- Axle for a small roller on the side of a file's lever. The roller presses a wire crank down each time the file is shut.
- Datum: the lever face on the roller's side.
- Roller: acetal, 7 mm long, bore 4.2 mm; it must turn freely and stay on.
- Lever: 2 mm steel with a 3.1 mm hole. Behind it there are only 1.5 mm to the next part.
- On the roller's side, paper edges pass 9 mm from the datum.
- Load: up to 173 N across the pin, 2.8 mm from the datum, 10,000 times.
- Runs dry, indoors.
- 500,000 a year.

Running play has to come right without adjustment, so the pin is a shoulder rivet. Its 4 mm shank is 7.4 mm long between head and shoulder. A 7 mm roller keeps 0.4 mm of end play however hard the rivet is set. The 6.4 mm head keeps the roller on and ends 8.6 mm from the lever, inside the paper's limit.

A 3 mm tenon passes through the lever and is staked to a head 0.9 mm high, which leaves 0.6 mm behind it.

The tenon is the weakest section: 173 x 2.8 = 480 N·mm on 2.65 mm³ gives about 180 MPa. Soft C10C wire bears that and still spreads well under the staking punch.

The pin is cold headed in two blows, which wastes no metal, and nickel plated.

The model, in CadQuery:

```python
"""Roller pin."""

import cadquery as cq

LEVER_T = 2
ROLLER_L = 7
PIN_D = 4
PIN_TENON = 3
PLAY = 0.2
HEAD_H = 1.2
STAKE_H = 0.9


def rivet_corners(d, length, tenon, grip):
    """Half section of a shoulder rivet from its shoulder."""
    head = [(0, -length - HEAD_H), (0.8 * d, -length - HEAD_H), (0.8 * d, -length), (d / 2, -length), (d / 2, 0), (tenon / 2, 0)]
    return head + [(tenon / 2, grip), (0.75 * tenon, grip), (0.75 * tenon, grip + STAKE_H), (0, grip + STAKE_H)]


ROLLER_PIN = (PIN_D, ROLLER_L + 2 * PLAY, PIN_TENON, LEVER_T)

result = (
    cq.Workplane("XZ")
    .polyline(rivet_corners(*ROLLER_PIN))
    .close()
    .revolve(360, (0, 0, 0), (0, 1, 0))
    .faces("<Z or >Z")
    .edges()
    .fillet(0.5)
)
```
